- A robot's arm hangs from its shoulder roll servo and must be caught once it has swung 8 degrees inward, for instance when a bow recoils. This part carries the buffer that stops it.
- It rides on the servo's flange, the datum face. Two M2.5 threads, 7 deep, lie 17.3 mm to the body's side of the arm's centreline, 18 and 40 mm below the roll axis.
- Nearer the centreline, a panel 3 mm high begins at 14 mm.
- The buffer is a polyurethane ring, glued to this part: bore 12.1, outside 20, length 8.
- It meets the edge of the shoulder's fork, a level strip 30 mm wide centred on the roll axis, 6 to 9 mm off the flange.
- Force: 275 N, from the servo's 8.4 N m.
- Both arms need one, so 4 a year.

Geometry places the buffer. Midway between the screws it lies 29 mm below the axis. To touch at 8 degrees, its centre must then be 15 + 10 = 25 mm from the strip's centreline, so it sits (29 cos 8 - 25) / sin 8 = 26.7 mm from the arm's centreline. That is 9.4 beyond the screws. At 8 degrees the ring only begins to bear. It meets the strip 26.7 cos 8 + 29 sin 8 = 30.5 mm from the roll axis, so each millimetre of squeeze lets the arm swing 1.9 degrees further.

A foot 5 mm thick, with a post 12 in diameter and 8 high, holds the ring there. The fork's strip passes 1 mm above the foot and meets the ring near the post's root, so bending is slight. The offset adds 275 x 9.4 / 22 = 118 N sideways at each screw.

The heads are sunk 2.7 mm, below the passing strip. The foot's plan narrows toward the post, and its straight edge stays 0.3 mm off the servo's panel. It is symmetrical about the post, so one piece serves either arm. I mill it from 6061 in two set-ups.

CAD program (FreeCAD, mm):

```python
"""Roll stop. The origin lies on the servo's flange, midway between the two screws; x points to the robot's body, z away from the flange."""

import math
import FreeCAD as App
import Part
from FreeCAD import Vector

CLEAR25 = 2.7
HEAD25, HEAD25_DEPTH = 4.8, 2.7  # counterbore for M2.5
LEAD_IN = 0.4
RAISED_W = 28
SIDE_X, SIDE_Y = 17.3, (4, -18, -40)  # M2.5 flange holes
WINDOW_GAP = 0.3
SPRING_T = 8
ARM_FORK_W = 30
ROLL_STOP = -8  # where the upper arm's buffer meets the shoulder's fork, and catches the arm's recoil
BUFFER_D = 20
BUFFER_POST_D = 12
BUFFER_FOOT = 5
BUFFER_Y = sum(SIDE_Y[1:]) / 2
BUFFER_X = (-BUFFER_Y * math.cos(math.radians(ROLL_STOP)) - (ARM_FORK_W + BUFFER_D) / 2) / math.sin(math.radians(-ROLL_STOP)) - SIDE_X
BUFFER_POINTS = [(0, y - BUFFER_Y) for y in SIDE_Y[1:]]


def disc(d, low, high, x=0, y=0):
    return Part.makeCylinder(d / 2, high - low, Vector(x, y, low))


def holes(points, d, low, high):
    return [disc(d, low, high, x, y) for x, y in points]


reach = BUFFER_X

back, half, post = RAISED_W / 2 + WINDOW_GAP - SIDE_X, BUFFER_POINTS[0][1] + 4, BUFFER_POST_D / 2 + 1
side = [(back, half), (4, half), (reach + post, post)]
plan = [Vector(x, -y, 0) for x, y in side] + [Vector(x, y, 0) for x, y in reversed(side)]
stop = Part.Face(Part.makePolygon(plan + plan[:1])).extrude(Vector(0, 0, BUFFER_FOOT))
corners = [e for e in stop.Edges if abs(e.CenterOfMass.z - BUFFER_FOOT / 2) < 1e-4]
stop = stop.makeFillet(2, corners)

top = BUFFER_FOOT + SPRING_T
stop = stop.fuse(disc(BUFFER_POST_D, 0, top, reach)).removeSplitter()
stop = stop.makeChamfer(LEAD_IN, [e for e in stop.Edges if abs(e.CenterOfMass.z - top) < 1e-4])

stop = stop.cut(holes(BUFFER_POINTS, CLEAR25, -1, BUFFER_FOOT + 1))
stop = stop.cut(holes(BUFFER_POINTS, HEAD25, BUFFER_FOOT - HEAD25_DEPTH, BUFFER_FOOT + 1))

result = stop
Part.show(result)
```
